Needed: the leading wiper of a curved suction squeegee on a floor scrubber. It must let water into the channel behind it while keeping enough suction there.

Datum: the arc's centre, on the plane where the squeegee's wheels touch the floor.
- It lies against the inner face of a bar, radius 244 mm, from 28 to 58 mm high.
- At 72° each side of the middle, that face turns outward by 36° on a 20 mm radius, then runs straight for 22 mm to the bar's end. The wiper must run on for another 6 mm to meet the rear wiper, whose inner face has a 266 mm radius, and shut the channel.
- M4 thumb screws enter the bar at ±20° and ±65°, 34 mm high. A steel strap as high as the bar spreads their grip.
- It drags over hard floors at 1.2 m/s, in grit, dirty water and mild detergent. The squeegee bears down with at most 83 N, partly on its wheels.
- Hirers wear it quickly, so one piece should last through several edges.
- 200 a year, plus spares.

Grit and dragging call for a rubber that resists abrasion, and the floor is wetted by water rather than oil. Natural rubber suits that. It is laser cut flat from 3 mm sheet, and the strap bends it to the bar, so there is no mould to pay for.

The strip is 59.5 mm high. Its edge reaches 1.5 mm below the wheels, so it always bends over on the floor. About 29 mm hangs free below the bar.

Seven notches, 6 mm wide and 11.5 mm deep, let the water in at 20° steps. Both long edges have them, and there are two mirrored rows of 4.5 mm screw holes. The blade can be turned over and turned round, which gives four edges to wear. The spare row lies open below the bar, and its four small holes leak a little air into a side that is notched anyway.

The ends follow the bar outward, run 6 mm past it and meet the rear wiper.

The model, in build123d:

```python
"""Front blade, about the arc's centre. The squeegee's wheels touch the floor at z = 50, not at z = 0."""

import math
from build123d import *

LIFT = 50
BAR_R = 255
BAR_W = 22
BAR_TOP = 108
BLADE_T = 3
STRAP_SCREW_Z = 84
FLARE_AT, FLARE_R, FLARE_TURN, FLARE_L = 72, 20, 36, 28  # the front blade turns out to the rear one: it shuts the channel
FRONT_BITE = 1.5
FRONT_SCREWS = (20, 65)
SIDES = (-1, 1)
CUT = Mode.SUBTRACT


def sin(a):
    return math.sin(math.radians(a))


def cos(a):
    return math.cos(math.radians(a))


def both_ways(angles):
    return [s * a for a in angles for s in SIDES]


def boss(d, z0, z1, at=((0, 0),), on=Plane.XY, mode=Mode.ADD):
    with BuildSketch(on.offset(z0)) as s:
        with Locations(*at):
            Circle(d / 2)
    extrude(s.sketch, z1 - z0, mode=mode)


def holes(d, at=((0, 0),), z0=-500, z1=500, on=Plane.XY):
    boss(d, z0, z1, at, on, CUT)


def pad(length, width, z0, z1, r=0, at=((0, 0),), on=Plane.XY, mode=Mode.ADD):
    """A block with upright corners of radius r; a slot if r is half its width."""
    with BuildSketch(on.offset(z0)) as s:
        with Locations(*at):
            if 2 * r == min(length, width):
                SlotOverall(max(length, width), 2 * r, rotation=90 * (width > length))
            elif r:
                RectangleRounded(length, width, r)
            else:
                Rectangle(length, width)
    extrude(s.sketch, z1 - z0, mode=mode)


def radial(angle, z, r=0):
    """A plane that faces outward at that angle round the z axis."""
    return Plane((r * cos(angle), r * sin(angle), z), x_dir=(-sin(angle), cos(angle), 0), z_dir=(cos(angle), sin(angle), 0))


BAR_IN = BAR_R - BAR_W / 2
FRONT_FIXINGS = [(a, STRAP_SCREW_Z) for a in both_ways(FRONT_SCREWS)]


def flare(r, side, length):
    """From the end of an arc of radius r: a bend outward, and a straight."""
    start = (r * cos(FLARE_AT), side * r * sin(FLARE_AT))
    bend = JernArc(start, (-sin(FLARE_AT), side * cos(FLARE_AT)), BAR_IN + FLARE_R - r, -side * FLARE_TURN)
    return bend, Line(bend @ 1, bend @ 1 + bend % 1 * length)


def flared(r, t, z0, z1, length):
    """A strip that lies on the bar's inner face, or r from its centre."""
    with BuildSketch(Plane.XY.offset(z0)) as s:
        with BuildLine():
            CenterArc((0, 0), r - t / 2, -FLARE_AT, 2 * FLARE_AT)
            for side in SIDES:
                flare(r - t / 2, side, length)
        trace(line_width=t)
    extrude(s.sketch, z1 - z0, dir=(0, 0, 1))


def blade_holes(fixings, low):
    """A second row lets the blade be turned over: it has four edges to wear."""
    return [(a, height) for a, z in fixings for height in (z, low + BAR_TOP - z)]


low = LIFT - FRONT_BITE
with BuildPart() as p:
    flared(BAR_IN, BLADE_T, low, BAR_TOP, FLARE_L)
    for a, z in blade_holes(FRONT_FIXINGS, low):
        holes(4.5, z0=200, z1=BAR_R, on=radial(a, z))
    for a in range(-60, 61, 20):
        pad(6, 23, 200, 300, at=[(0, low), (0, BAR_TOP)], on=radial(a, 0), mode=CUT)  # notches let the water in

result = p.part
```
